A 52.5 kg indoor robot needs a chassis floor, 120 a year, 24 mm above the ground and within 265 mm of the centre. From that centre (x sideways, y rearward, mm) it carries pillars at (±145, ±108), M6; pivot brackets at (±186, −92), each with M5 at ±(10, 8) and 4 mm dowels at ±(10, −8); spring studs at (±156, 55), M5; castor beams at (±45, 148), (±122, 176), (±55, −158), (±55, −200), M6; a tray at (±80, −52), (±80, 128), M5; an earth screw at (168, 118), M5; and, below, a block with M6 at (±10, −204) and dowels at (±10, −189). Castors at (±120, −182) and (±54, 220) sweep 41 mm radius, 25 mm rollers, 13 mm wide, turn at (±27.5, −224) with their tops 27 mm above the ground, 150 mm wheels run outside x = 178 on y = 0 and can drop 10 mm, and nine sensors look down 244 mm from (0, 6), at 25, 60, 90, 120, 155, 223, 252, 288 and 317 degrees, on M3 screws 30 apart.

The plate has to hold many threads and keep the running gear in line, and weight this low steadies the robot. I use 10 mm S235 steel, laser-cut and zinc-plated. It weighs about 12 kg, and it offers an M6 screw up to 10 mm of thread without nuts.

The outline is a 498 mm disc with its centre 6 mm behind the robot's, which gives the rear castors' side more plate and still stays within 255 mm. Round each castor I cut a 44 mm radius, 3 mm more than its sweep. The wheel openings start at x = 174 and are 146 mm long. Notches 19 mm wide let the rollers turn, and 14 mm notches in the rim give the sensors their view.

What is screwed down from above gets tapped holes: castor beams, tray, sensors and earth lead. Pillars, brackets, studs and block get clearance holes. The dowel holes are reamed to 4 mm, since they set the alignment. The outline is chamfered 0.4 mm on both faces, for hands.

CAD program (build123d, mm):

```python
"""Base plate. x and y run from the robot's centre; z = 0 is the plate's underside, 24 above the ground."""

import math
from build123d import *

CUT = Mode.SUBTRACT
CLEAR = {3: 3.4, 4: 4.5, 5: 5.5, 6: 6.6, 8: 9}  # clearance holes; a hole at a screw's own diameter is tapped
EDGE_BREAK, CORNER_BREAK = 0.4, 1  # cut edges and corners that a hand meets


def corners(x, y, at=(0, 0)):
    return [(at[0] + i * x, at[1] + j * y) for j in (-1, 1) for i in (-1, 1)]


def polar(radius, *angles):
    return [(radius * math.cos(math.radians(a)), radius * math.sin(math.radians(a))) for a in angles]


BASE_R, BASE_Y, BASE_Z, BASE_T = 249, 6, 24, 10
BASE_TOP = BASE_Z + BASE_T
WHEEL_D = 150
GEAR_FACE = 178
PIVOT_Y = -92
CLEVIS_X = 186
DOWEL = (4, 14)
CLEVIS_HOLES, CLEVIS_DOWELS = [(-10, -8), (10, 8)], [(10, -8), (-10, 8)]
SPRING_X = 156
SPRING_Y = 55
CASTOR_ROOM = 44
CASTOR_PAIRS = {"rear": (54, 220), "front": (120, 182)}  # the rear pair stands far back, against tipping by a push from the front
CASTOR_SPOTS = corners(*CASTOR_PAIRS["front"])[:2] + corners(*CASTOR_PAIRS["rear"])[2:]
CARRIER_HOLES = {"rear": [(-45, 148), (45, 148), (-122, 176), (122, 176)], "front": corners(55, 21, (0, 179))}
ROLLER_D = 25
ROLLER_W = 13
ROLLER_HUB = (6.1, 10, 15)
ROLLER_Y, ROLLER_GAP = -224, 2  # tucked under the base plate, ahead of the castors; clear of a level floor, so that they need no swivel
ROLLER_Z, ROLLER_NOTCH = ROLLER_GAP + ROLLER_D / 2, (ROLLER_W + 6, 2 * ROLLER_D, 4)
TIP_BLOCK = (40, 50, 15)
TIP_HOLES, TIP_DOWELS = [corners(10, y, (0, ROLLER_Y))[2:] for y in (20, 35)]
ROLLER_X = (TIP_BLOCK[0] + ROLLER_HUB[2]) / 2
PILLARS, STUDS = corners(145, 108), [(SPRING_X, SPRING_Y), (-SPRING_X, SPRING_Y)]
TRAY_Y = 38
TRAY_HOLES = corners(80, 90)
GUARD_HOLES = corners(87, 50)
BOND_SCREW = polar(205, 35)
DROP_ANGLES = (317, 223, 252, 288, 60, 120, 25, 155, 90)  # one on each side of every castor: square or askew, they meet an edge 30 or more before a castor does
DROP_R, DROP_PITCH, DROP_WINDOW = 244, 30, 14  # they stop the robot in 28 from 0.25 m/s: its speed in reverse, and wherever the camera that watches the floor ahead sees none


def facing(origin, normal, across=None):
    """A place whose z is the normal and whose x is level."""
    return Location(Plane(origin, across or Vector(0, 0, 1).cross(Vector(normal)), normal))


def holes(spots, d, depth=None, plane=Plane.XY):
    """Round holes at these spots of a plane: through all, or so deep."""
    with Locations(*[plane.location * Pos(*spot) for spot in spots]):
        Hole(d / 2, depth)


FRONT = Rot(0, 0, 180)  # turns holes that are listed at +y, the back, to the front


def both_sides(place):
    """A place on the +x side, and the one that mirrors it."""
    point, way, across = place.position, Plane(place).z_dir, Plane(place).x_dir
    return [place, facing((-point.X, point.Y, point.Z), (-way.X, way.Y, way.Z), (across.X, -across.Y, -across.Z))]


ROLLERS = both_sides(facing((ROLLER_X, ROLLER_Y, ROLLER_Z), (1, 0, 0)))
DROPS = [Pos(0, BASE_Y) * Rot(0, 0, a) * Pos(DROP_R, 0, BASE_TOP) for a in DROP_ANGLES]
CLEVISES = [Pos(s * CLEVIS_X, PIVOT_Y, BASE_TOP) for s in (1, -1)]


def spots(places):
    return [(p.position.X, p.position.Y) for p in places]


def within(places, points):
    return [place * Pos(*p) for place in places for p in points]


DROP_FEET = within(DROPS, [(0, -DROP_PITCH / 2), (0, DROP_PITCH / 2)])
CLEVIS_FEET, DOWELS = spots(within(CLEVISES, CLEVIS_HOLES)), spots(within(CLEVISES, CLEVIS_DOWELS))
CARRIER_FEET = CARRIER_HOLES["rear"] + spots(within([FRONT], CARRIER_HOLES["front"]))
TRAY_FEET, GUARD_FEET = [spots(within([Pos(0, TRAY_Y)], points)) for points in (TRAY_HOLES, GUARD_HOLES)]
BASE_THREADS = {6: CARRIER_FEET, 5: TRAY_FEET + BOND_SCREW, 3: spots(DROP_FEET)}


def base_blank():
    def on_rim(vertices):
        return [v for v in vertices if math.hypot(v.X, v.Y - BASE_Y) > BASE_R - 0.1]
    with BuildPart() as plate:
        with BuildSketch() as outline:
            with Locations((0, BASE_Y)):
                Circle(BASE_R)
            with Locations(*CASTOR_SPOTS):
                Circle(CASTOR_ROOM, mode=CUT)
            with GridLocations(2 * (GEAR_FACE - 4 + 50), 0, 2, 1):
                Rectangle(100, WHEEL_D - 4, mode=CUT)
            fillet([v for v in outline.vertices() if abs(v.Y) < WHEEL_D / 2 or math.hypot(v.X, v.Y - BASE_Y) > BASE_R - 0.1], 5)
            with Locations(*within(DROPS, [(DROP_WINDOW / 2, 0, -BASE_TOP)])):
                SlotCenterToCenter(DROP_WINDOW, DROP_WINDOW, mode=CUT)  # the drop sensors look down through notches in the rim
            fillet(on_rim(outline.vertices(Select.LAST)), CORNER_BREAK)
            with Locations(*[(x, y - ROLLER_D / 2) for x, y in spots(ROLLERS)]):
                RectangleRounded(*ROLLER_NOTCH, mode=CUT)
            fillet(on_rim(outline.vertices(Select.LAST)), CORNER_BREAK)
        extrude(amount=BASE_T)
        holes(PILLARS + TIP_HOLES, CLEAR[6])
        holes(CLEVIS_FEET + STUDS, CLEAR[5])
        holes(DOWELS + TIP_DOWELS, DOWEL[0])
        for d, places in BASE_THREADS.items():
            holes(places, d)
    return plate.part


with BuildPart() as plate:
    add(base_blank())
    chamfer([edge for face in plate.faces().filter_by(Plane.XY) for edge in face.outer_wire().edges()], EDGE_BREAK)
    mouths = [wire.edge() for wire in plate.faces().sort_by(Axis.Z)[0].inner_wires()]
    chamfer([edge for edge in mouths if round(2 * edge.radius, 2) in BASE_THREADS], EDGE_BREAK)

result = plate.part
```
